This housing closes a DC motor's rear and carries brushes, rear bearing, feedback and terminal box. Datum: yoke's rear face on the shaft axis, z rearward, 90° up.

- Yoke: 172 outside; spigot 165 × 8 with O-ring.
- Eight brush holders at 22.5° + 45° steps, z 26.5: barrel 24 × 28 deep from radius 94, key 27 × 25.5 × 3 above.
- Bearing 52 × 15 from z 66, then a 2.4 wave washer.
- Four M6 tie bolts, 132 circle, 45° + 90° steps, seated at z 92; housing must turn 3° each way.
- Tachometer 72, z 88.5 (M3, 62 circle, 90° and 270°); encoder mount 110, z 90 (M4, 100 circle, 45°); pillars, z 92 (M5, 132 circle, 0°).
- Cover: 154 bore, rim at z 80.5, O-ring.
- Terminal box: flat 88.15 above axis, z 45 to 80; M5 at x ±51, z 62 and 73; 12 mm cable ways at x 20, -20 and -36, z 63.
- Rear wall: 12 mm cable way at x -20, y 59; inside, thermostat (M3, x 11, y 57), earth (M4, x 0, y 47) and four lead clips (M3, 116 circle, 0°, 45°, 135° and 180°).

Bearing load 780 N; coolant splash; 100 °C; 1,500 yearly.

So many faces at different heights call for a casting. At 1,500 a year a gravity die pays, and A356 fills it well and keeps the mass down.

The barrel wall is about 9 mm, but the brush seats need pads 18 mm thick, which would freeze last and shrink. Six half-round ribs inside the barrel therefore lead from the pads to the rear wall, growing from 10 to 17 mm radius, so that metal can feed them. The two top pads run into the terminal box's pedestal instead. Pads taper to the front and pedestal to the rear by 1.5° from a parting at z 44.

The yoke recess, bearing bore and rear registers are turned. The eight seats are milled square to their own radii.

The tie bolt holes are slots, 13.5 by 6.6 mm, which gives the 3° each way at 66 mm radius. The cover seat is 153.6 mm, with a groove 2.4 deep that squeezes a 3 mm cord by 13 %.

The model, in FreeCAD:

```python
"""Brush housing."""

import math
import FreeCAD as App
import Part
from FreeCAD import Vector

DRAFT = 1.5  # degrees, gravity die; pads, rails and ribs taper by it
EDGE = 0.4  # the break on cut edges that a hand meets
TAP_DRILL = {3: 2.5, 4: 3.3, 5: 4.2, 6: 5, 8: 6.8}
CLEARANCE = {3: 3.4, 4: 4.5, 5: 5.5, 6: 6.6, 8: 9}
PITCH = {3: 0.5, 4: 0.7, 5: 0.8, 6: 1, 8: 1.25}
DRILL_POINT = 140
GASKET_SET = 0.85
FLANGE_T = 19
TIE_CIRCLE = 132
TIE_M = 6
NEUTRAL_RANGE = 3  # degrees each way that the brush housing turns on its tie bolts
TIE_SLOT = TIE_CIRCLE * math.tan(math.radians(NEUTRAL_RANGE)) + CLEARANCE[TIE_M]
DIE_STOCK = 1.5
YOKE_D, YOKE_L = 172, 137
SPIGOT_D = 165
SPIGOT_L = 8
POLES = 8
POLE_ANGLES = [(k + 0.5) * 360 / POLES for k in range(POLES)]
HOUSING_AT = FLANGE_T + YOKE_L
HOUSING_D, BARREL_L, PARTING = 176, 80, 44
HOUSING_L, REAR_WALL, CAVITY_D, HUB_D, LIP_BORE = 92, 10, 159, 76, 30
PAD_R, PAD_W, PAD_FROM, PAD_RAMP, BRUSH_Z = 97, 33, 11, 30, 26.5
RAIL_R, RAIL_T = 96, 7
RIB_R, RIB_T, RIB_FROM = 102, 11, 4
LOW_RIB_FROM, LOW_RIB_ANGLES = 7, (225, 315)  # short ribs between the lower pads, as high as these
PEDESTAL_W, ROOT_BLEND = 134, 3
RAIL_ANGLES = [a for a in POLE_ANGLES if abs(a - 90) > 45]  # the two top pads run into the pedestal instead
FEED_CIRCLE, FEED_FROM, FEED_R = 162, 26, (10, 17)  # half-round ribs inside the barrel feed these pads from the rear wall: radii at the pad and at the wall
REAR_BEARING, REAR_BEARING_Z, WAVE_GAP = (25, 52, 15), 66, 2.4  # 6205-2RS C3
COVER_GLAND_W = 4
COVER_GLAND_DEPTH = 2.4
COVER_GLAND_Z = 84
PRY_W, PRY_DEPTH, PRY_R, PRY_ANGLES = 10, 2.5, 3.5, POLE_ANGLES[::4]  # notches under the cover's rim, between the rails
WAY_D, WAY_L, WAY_AT, REAR_WAY = 12, 25, 219, (-20, 59)  # cable ways
WAY_XS = (20, REAR_WAY[0], -36)
THERMOSTAT_XY = (11, 57)
FRAME_EARTH_XY = (0, 47)
LEAD_CLIP_CIRCLE = 116
LEAD_CLIP_ANGLES = (0, 45, 135, 180)
SEAT_R = 94
HOLDER_BORE = 24
HOLDER_L = 28
KEY_L = 27
KEY_W = 25.5
KEY_R = 8
KEY_T = 3
TACHO_D = 72
TACHO_CIRCLE = 62
TACHO_RECESS = 3.5
BELL_FOOT_D = 110
BELL_CIRCLE = 100
BELL_RECESS = 2
COVER_D = 158
COVER_T = 2
BOX_AT = 201
BOX_Y = 89
BOX_SCREW_X = 51
BOX_SCREW_AT = (218, 229)
SWING = 260  # a diameter clear of every casting


def ring_of(circle, angles):
    """Places on a bolt circle."""
    return [(circle / 2 * math.cos(math.radians(a)), circle / 2 * math.sin(math.radians(a))) for a in angles]


SQUARE, DIAGONAL = (0, 90, 180, 270), (45, 135, 225, 315)
ARM_HOLES = ring_of(TIE_CIRCLE, SQUARE)
TACHO_HOLES, BELL_HOLES = ring_of(TACHO_CIRCLE, (90, 270)), ring_of(BELL_CIRCLE, DIAGONAL)
LEAD_CLIP_HOLES = ring_of(LEAD_CLIP_CIRCLE, LEAD_CLIP_ANGLES)
BOX_HOLES = [(side * BOX_SCREW_X, z - BOX_AT) for z in BOX_SCREW_AT for side in (1, -1)]
BOX_WAYS = [(-x, WAY_AT - BOX_AT) for x in WAY_XS]
PEDESTAL_Y, PEDESTAL_L = BOX_Y - GASKET_SET, BARREL_L - PARTING
COVER_SEAT_D = COVER_D - 2 * COVER_T - 0.4
PRY_FROM = COVER_SEAT_D / 2 + 0.4
WAVE_Z = REAR_BEARING_Z + REAR_BEARING[2]
HOUSING = dict(
    recess=(SPIGOT_D, 0, 1), edge=(YOKE_D, 0), bevel=(YOKE_D + 6, 3), clear=(SWING, 3), shoulder=(SWING, BARREL_L), seat_root=(COVER_SEAT_D, BARREL_L),
    seat=(COVER_SEAT_D, HOUSING_L, 1), bell=(BELL_FOOT_D, HOUSING_L, 0.5), bell_foot=(BELL_FOOT_D, HOUSING_L - BELL_RECESS),
    tacho=(TACHO_D, HOUSING_L - BELL_RECESS, 0.4), tacho_foot=(TACHO_D, HOUSING_L - TACHO_RECESS), lip=(LIP_BORE, HOUSING_L - TACHO_RECESS, 0.3),
    lip_front=(LIP_BORE, WAVE_Z + WAVE_GAP), bore_foot=(REAR_BEARING[1], WAVE_Z + WAVE_GAP), bore=(REAR_BEARING[1], REAR_BEARING_Z - 1, 1),
    hub=(HUB_D + 4, REAR_BEARING_Z - 1), ledge=(HUB_D + 4, SPIGOT_L + 0.5), recess_foot=(SPIGOT_D, SPIGOT_L + 0.5))


def broken(before, corner, after):
    """A corner of a section as (point, middle of the arc that leads to it): itself, or both ends of its chamfer or radius."""
    here = Vector(corner[0] / 2, 0, corner[1])
    if len(corner) < 3:
        return [(here, None)]
    back, on = [(Vector(p[0] / 2, 0, p[1]) - here).normalize() for p in (before, after)]
    if corner[2] > 0:
        return [(here + back * corner[2], None), (here + on * corner[2], None)]
    radius, half = -corner[2], back.getAngle(on) / 2
    reach = radius / math.tan(half)
    middle = here + (back + on).normalize() * (radius / math.sin(half) - radius)
    return [(here + back * reach, None), (here + on * reach, middle)]


def section(ring):
    """The half section of a turned piece, in the XZ plane."""
    points = [p for k, corner in enumerate(ring) for p in broken(ring[k - 1], corner, ring[(k + 1) % len(ring)])]
    edges = []
    for (start, _), (end, middle) in zip(points, points[1:] + points[:1]):
        if middle is not None:
            edges.append(Part.Arc(start, middle, end).toShape())
        else:
            edges.append(Part.LineSegment(start, end).toShape())
    return Part.Face(Part.Wire(edges))


def turned(ring):
    """A turned piece from the corners of its half section."""
    return section(ring).revolve(Vector(0, 0, 0), Vector(0, 0, 1), 360)


def band(inside, outside, z0, z1):
    """A plain ring or groove."""
    return turned([(inside, z0), (outside, z0), (outside, z1), (inside, z1)])


def drilled(m, thread):
    """How deep the tap drill's full diameter goes for a thread of that length."""
    return thread + 2 * PITCH[m]


def tapped(m, thread):
    """The tool that leaves a blind tapped hole from z = 0 downward, with the drill's point."""
    core, bottom = TAP_DRILL[m], drilled(m, thread)
    point = core / 2 / math.tan(math.radians(DRILL_POINT / 2))
    return turned([(0, 0), (m, 0), (m, -thread), (core, -thread), (core, -bottom), (0, -bottom - point)])


def radial(angle, r, z):
    """A frame on a radius of the motor: its z points outward, its x to the rear."""
    turn = App.Placement(Vector(0, 0, 0), App.Rotation(Vector(0, 0, 1), angle))
    return turn * App.Placement(Vector(r, 0, z), App.Rotation(Vector(0, 0, 1), Vector(0, -1, 0), Vector(1, 0, 0)))


def upright(y, z):
    """A frame on top of the motor: its z points up, its y to the rear."""
    return App.Placement(Vector(0, y, z), App.Rotation(Vector(-1, 0, 0), Vector(0, 0, 1), Vector(0, 1, 0)))


def placed(shape, frame, x=0, y=0):
    """A copy of a shape at a place in a frame."""
    return shape.transformed((frame * App.Placement(Vector(x, y, 0), App.Rotation())).toMatrix())


def around(shape, angles):
    """Copies of a shape round the motor's axis."""
    return [shape.rotated(Vector(0, 0, 0), Vector(0, 0, 1), a) for a in angles]


def rounded_block(length, width, height, corner):
    """A block on z = 0, centred on the z axis, with its upright edges rounded."""
    block = Part.makeBox(length, width, height, Vector(-length / 2, -width / 2, 0))
    return block.makeFillet(corner, [e for e in block.Edges if abs(e.Vertexes[0].Z - e.Vertexes[1].Z) > height / 2])


def slot(length, width, depth):
    """A slot along y, from z = 0 downward."""
    r, y = width / 2, (length - width) / 2
    outline = Part.Wire([
        Part.Arc(Vector(r, y, 0), Vector(0, y + r, 0), Vector(-r, y, 0)).toShape(),
        Part.LineSegment(Vector(-r, y, 0), Vector(-r, -y, 0)).toShape(),
        Part.Arc(Vector(-r, -y, 0), Vector(0, -y - r, 0), Vector(r, -y, 0)).toShape(),
        Part.LineSegment(Vector(r, -y, 0), Vector(r, y, 0)).toShape()])
    return Part.Face(outline).extrude(Vector(0, 0, -depth))


def lug(reach, width, corner, end, offset=0):
    """A pad, rail or rib out to a radius: blended into the barrel, and tapered from the die's parting to its end."""
    barrel, root = HOUSING_D / 2 - 0.2, HOUSING_D / 2 - 12

    def outline(z):
        inset = abs(z - PARTING) * math.tan(math.radians(DRAFT))
        blend_r, corner_r = ROOT_BLEND + inset, corner - inset
        ahead = Vector(1, 0, 0)
        halves = []
        for side in (-1, 1):
            out = Vector(0, side, 0)
            y = offset + side * (width / 2 + ROOT_BLEND)
            blend = Vector(math.sqrt((barrel + ROOT_BLEND) ** 2 - y ** 2), y, 0)
            ray = blend * (1 / (barrel + ROOT_BLEND))
            tip = Vector(reach - corner, offset + side * (width / 2 - corner), 0)
            halves.append([
                ray * root,
                blend - ray * blend_r, blend - (ray + out).normalize() * blend_r, blend - out * blend_r,
                tip + out * corner_r, tip + (out + ahead).normalize() * corner_r, tip + ahead * corner_r])
        p = [point + Vector(0, 0, z) for point in halves[0] + halves[1][::-1]]
        curves = []
        for k in (0, 3, 6, 9):
            curves += [Part.LineSegment(p[k], p[k + 1]), Part.Arc(p[k + 1], p[k + 2], p[k + 3])]
        curves += [Part.LineSegment(p[12], p[13]), Part.LineSegment(p[13], p[0])]
        return Part.Wire([c.toShape() for c in curves])

    return Part.makeLoft([outline(PARTING), outline(end)], True, True)


def rib(reach, end):
    """A rib from the die's parting to its rounded end."""
    body = lug(reach, RIB_T, 3, end)
    return body.makeFillet(1.5, [e for e in body.Edges if abs(e.CenterOfMass.z - end) < 0.01 and e.CenterOfMass.x > HOUSING_D / 2])


def housing_core():
    """The room inside the brush housing. Its feed ribs thicken toward the rear wall, where the risers stand, so the pads freeze first."""
    wall, hub = HOUSING_L - REAR_WALL, REAR_BEARING_Z - 1 - DIE_STOCK
    bore, floor = REAR_BEARING[1] - 2 * DIE_STOCK, WAVE_Z + WAVE_GAP - DIE_STOCK
    feed_rib = turned([(0, FEED_FROM), (2 * FEED_R[0], PARTING, -10), (2 * FEED_R[1], wall), (0, wall)])
    feed_rib = feed_rib.translated(Vector(FEED_CIRCLE / 2, 0, 0))
    core = turned([(0, -DIE_STOCK), (CAVITY_D, -DIE_STOCK), (CAVITY_D - 3.7, wall - 14, -6), (CAVITY_D - 16, wall, -2), (HUB_D + 1, wall, -3), (HUB_D, hub),
                   (bore, hub), (bore - 1, floor, -2), (0, floor)])
    core = core.cut(around(feed_rib, RAIL_ANGLES))
    # only the curves where the feed ribs meet the wall are splines
    return core.makeFillet(1.5, [e for e in core.Edges if isinstance(e.Curve, Part.BSplineCurve)])


def housing_casting():
    """The brush housing as it leaves the die, with its machining stock but for the pedestal's face. Pads and short ribs taper to the front, rails and pedestal to the rear, the long ribs both ways."""
    slope, seat, end = math.tan(math.radians(DRAFT)), COVER_SEAT_D + 2 * DIE_STOCK, HOUSING_L + DIE_STOCK
    rail_y = (PAD_W - RAIL_T - 0.4) / 2

    run, rise = 30, 30 * math.tan(math.radians(PAD_RAMP))
    low = Vector(PAD_R - 1 - run, -PAD_W, PAD_FROM - rise)
    high = Vector(PAD_R - 1 + run, -PAD_W, PAD_FROM + rise)
    ramp = Part.Face(Part.makePolygon([low, high, Vector(high.x, -PAD_W, low.z), low])).extrude(Vector(0, 2 * PAD_W, 0))
    pad = lug(PAD_R, PAD_W, 2.5, RIB_FROM).cut(ramp)

    rails = [lug(RAIL_R, RAIL_T, 2.5, BARREL_L - 0.5, y) for y in (rail_y, -rail_y)]
    rib_head, rib_tail, low_rib = rib(RIB_R, RIB_FROM), rib(RIB_R, BARREL_L - 2), rib(PAD_R, LOW_RIB_FROM)

    foot, top = PEDESTAL_W / 2, PEDESTAL_W / 2 - PEDESTAL_L * slope
    corners = [(-foot, PARTING), (foot, PARTING), (top, BARREL_L), (-top, BARREL_L), (-foot, PARTING)]
    pedestal = Part.Face(Part.makePolygon([Vector(x, PEDESTAL_Y / 2, z) for x, z in corners])).extrude(Vector(0, PEDESTAL_Y / 2, 0))

    casting = turned([(0, -DIE_STOCK), (HOUSING_D - 1.6, -DIE_STOCK), (HOUSING_D, PARTING), (HOUSING_D - 1.3, BARREL_L, -1), (seat + 0.7, BARREL_L, -ROOT_BLEND), (seat, end), (0, end)])
    lugs = around(pad, POLE_ANGLES)
    for rail in rails:
        lugs += around(rail, RAIL_ANGLES)
    lugs += around(rib_head, SQUARE)
    lugs += around(rib_tail, [a for a in SQUARE if a != 90])
    lugs += around(low_rib, LOW_RIB_ANGLES)
    casting = casting.multiFuse(lugs + [pedestal]).removeSplitter()
    return casting.cut(housing_core())


seat = rounded_block(KEY_L, KEY_W, 2 * KEY_T, KEY_R).fuse(Part.makeCylinder(HOLDER_BORE / 2, HOLDER_L, Vector(0, 0, -HOLDER_L)))
seat_frames = [radial(a, SEAT_R, BRUSH_Z) for a in POLE_ANGLES]

housing = housing_casting().common(turned(list(HOUSING.values()))).removeSplitter()
housing = housing.cut(band(COVER_SEAT_D - 2 * COVER_GLAND_DEPTH, COVER_D, COVER_GLAND_Z, COVER_GLAND_Z + COVER_GLAND_W))
housing = housing.cut([placed(seat, frame) for frame in seat_frames])

# the mouths of the key seats, on the pads
mouths = []
for frame in seat_frames:
    to_seat = frame.inverse()
    for edge in housing.Edges:
        at = to_seat.multVec(edge.CenterOfMass)
        if abs(at.x) < KEY_L / 2 + 0.1 and abs(at.y) < KEY_W / 2 + 0.1 and KEY_T - 1 < at.z < KEY_T:
            mouths.append(edge)
housing = housing.makeChamfer(EDGE, mouths)

# the pedestal's face, but for the middle of its front edge
rim = [e for e in housing.Edges
       if all(abs(v.Y - PEDESTAL_Y) < 0.001 for v in e.Vertexes) and abs(e.CenterOfMass.y - PEDESTAL_Y) < 0.001
       and (e.CenterOfMass.z > PARTING + 1 or abs(e.CenterOfMass.x) > BOX_SCREW_X)]
housing = housing.makeChamfer(EDGE, rim)

box_frame = upright(PEDESTAL_Y, BOX_AT - HOUSING_AT)
box_screw = tapped(5, 11)
box_way = Part.makeCylinder(WAY_D / 2, WAY_L, Vector(0, 0, -WAY_L))
housing = housing.cut([placed(box_screw, box_frame, x, y) for x, y in BOX_HOLES] + [placed(box_way, box_frame, x, y) for x, y in BOX_WAYS])

tie_slot = slot(TIE_SLOT, CLEARANCE[TIE_M], REAR_WALL + 4).translated(Vector(TIE_CIRCLE / 2, 0, HOUSING_L))
housing = housing.cut(around(tie_slot, DIAGONAL))

pry = rounded_block(2 * PRY_W, PRY_W, PRY_DEPTH, PRY_R).translated(Vector(PRY_FROM + PRY_W, 0, BARREL_L - PRY_DEPTH))
housing = housing.cut(around(pry, PRY_ANGLES))

holes = []
for places, d in ((ARM_HOLES, 5), ([*BELL_HOLES, FRAME_EARTH_XY], 4), ([THERMOSTAT_XY, *LEAD_CLIP_HOLES], 3), ([REAR_WAY], WAY_D)):
    holes += [Part.makeCylinder(d / 2, REAR_WALL + 4, Vector(x, y, HOUSING_L - REAR_WALL - 4)) for x, y in places]
tacho_screw = tapped(3, 10)
holes += [tacho_screw.translated(Vector(x, y, HOUSING_L - TACHO_RECESS)) for x, y in TACHO_HOLES]
housing = housing.cut(holes)

result = housing
Part.show(result)
```
